Two of these open-topped vessels stand in the tub of a floor-cleaning station, one for clean and one for dirty water, so 120,000 are needed a year. Each must hold 3 litres below a finger recess that hangs 18 mm down from its lid, and the lid is joined on watertight and carries the full vessel by its handle. The room is 120 × 230 mm and 197 mm high above the tub's floor, after 8.8 mm has been taken off for the vessel's lid and handle. Under the vessel's middle, the tub's floor has a hollow 14 mm across and 0.6 mm deep. Measured from the middle along the length, a bought valve sits at +84 mm: its body is 16 mm across, its 20 mm collar rests 9 mm above its lower end, and that end must stand 2 mm above the tub's floor. A level float with a 4.2 mm bore must stay at -70 mm on the vessel's floor.

The job is 3 litres in a narrow slot, with a watertight lid that carries about 4 kg. I injection mould it in ABS, open at the top, so that one deep core forms the inside and an ABS lid can be welded on.

At its top the body is 110 × 222 mm, and it is 192 mm high with 3.5 mm walls. Inside, about 208 cm² × 170 mm gives 3.5 litres below the recess. The walls taper by 0.7° so that it leaves the mould and drops easily into the tub.

A flange 1.6 mm wide and 4 mm high runs round the top and widens the weld that carries the load. Four feet, 2 mm high, set the valve's height. A boss round the 16 mm hole ends 9 mm up, under the valve's collar, and a 4.1 mm post centres the float. Both are cemented in: the valve so that no water passes round it, the float so that it cannot lift off its post. The sprue sits on a pad between the feet, out of sight. The pad is as low as the feet, so the sprue is cut to a stub of less than 0.6 mm, which the hollow in the tub's floor clears.

The model, in CadQuery:

```python
"""Tank. z = 0 is the underside of its floor, 2 mm above the tub's floor; DECK_FLOOR (the tub's floor) and TANK_Z are heights in the station."""

import cadquery as cq

DRAFT, CORE_DRAFT = 0.7, 0.55
BOND = 0.08  # room for cement
DECK_FLOOR = 258
TANK_HALF = 55
TANK_HALF_LONG = 111
TANK_CORNER = 29
TANK_HIGH = 192
TANK_WALL = 3.5
SPIGOT_Y, FLOAT_Y = 84, -70  # from the tank's middle

TANK_Z = DECK_FLOOR + 2


def tank_plan(grow=0.0):
    return (
        cq.Sketch()
        .rect(2 * (TANK_HALF + grow), 2 * (TANK_HALF_LONG + grow))
        .vertices()
        .fillet(TANK_CORNER + grow)
    )


TANK_BEAD = 1.6
TANK_BEAD_HIGH = 4

rim = cq.Workplane("XY", origin=(0, 0, TANK_HIGH))
underside = cq.Workplane("XY")
floor = cq.Workplane("XY", origin=(0, 0, TANK_WALL))

tank = rim.placeSketch(tank_plan()).extrude(-TANK_HIGH, taper=DRAFT)

# flange for the lid's weld
tank = tank.union(rim.placeSketch(tank_plan(TANK_BEAD)).extrude(-TANK_BEAD_HIGH, taper=DRAFT))

tank = tank.cut(rim.placeSketch(tank_plan(-TANK_WALL)).extrude(TANK_WALL - TANK_HIGH, taper=DRAFT))

# feet
tank = tank.union(underside.rarray(64, 110, 2, 2).rect(2, 24).extrude(DECK_FLOOR - TANK_Z, taper=DRAFT))

# pad for the sprue
tank = tank.union(underside.circle(9 / 2).extrude(DECK_FLOOR - TANK_Z, taper=DRAFT))

# spigot
tank = tank.union(floor.center(0, SPIGOT_Y).circle(20.4 / 2).extrude(9 - TANK_WALL, taper=DRAFT))
tank = tank.cut(underside.center(0, SPIGOT_Y).circle((16 + BOND) / 2).extrude(9))

# float pin
tank = tank.union(floor.center(0, FLOAT_Y).circle(4.1 / 2).extrude(12 - TANK_WALL, taper=CORE_DRAFT))

result = tank
```
